If a lifting mast overruns, a stop plate on its side meets a hydraulic damper. The plate is 20 mm thick, 100 mm wide, and stands out 103 mm from the steel column to which it is welded. Taking the column's face as datum, the damper presses on the plate 66 mm out. It absorbs 1.8 kJ over 50 mm. This part braces the plate against the column from the side away from the damper. It stands along one edge of the plate, centred 34 mm beside the damper's axis. Such a hit is rare, but afterwards the mast must be fit for use. The mast has one stop for each direction, so 24 braces are needed a year.

The mean force is 1.8 kJ/0.05 m = 36 kN, and at 66 mm it bends the joint with 2.4 kN m. A triangular brace spreads this over its height, as a pull and a push square to the column's face.

I make it 160 mm high and 12 mm thick. At the column its modulus is 12 x 160²/6 = 51,200 mm³, so in bending it sees 46 MPa even without help from the plate. The 34 mm offset twists the plate's root with 1.2 kN m, which the plate and its weld must carry. S235 yields at 235 MPa, which leaves room for the damper's force peak and for a repeat.

It reaches the full 103 mm under the plate, past the point where the damper presses. The sloping edge removes metal that carries little. Both tips end in 15 mm blunt noses, because a sharp point would burn away in the weld and start a crack there. It is a flat shape with two straight weld edges, so it is laser-cut from plate and needs nothing more.

The part in FreeCAD (millimetres):

```python
"""Striker gusset."""

import FreeCAD as App
import Part
from FreeCAD import Vector

LIFT_STRIKER = (103, 100, 0, 20)
STRIKER_GUSSET = (160, 12)


def outline(points):
    corners = [Vector(x, y, 0) for x, y in points]
    return Part.Face(Part.makePolygon(corners + corners[:1]))


height, t = STRIKER_GUSSET
profile = outline([(0, 0), (LIFT_STRIKER[0], 0), (LIFT_STRIKER[0], 15), (15, height), (0, height)])

result = profile.extrude(Vector(0, 0, t))
Part.show(result)
```
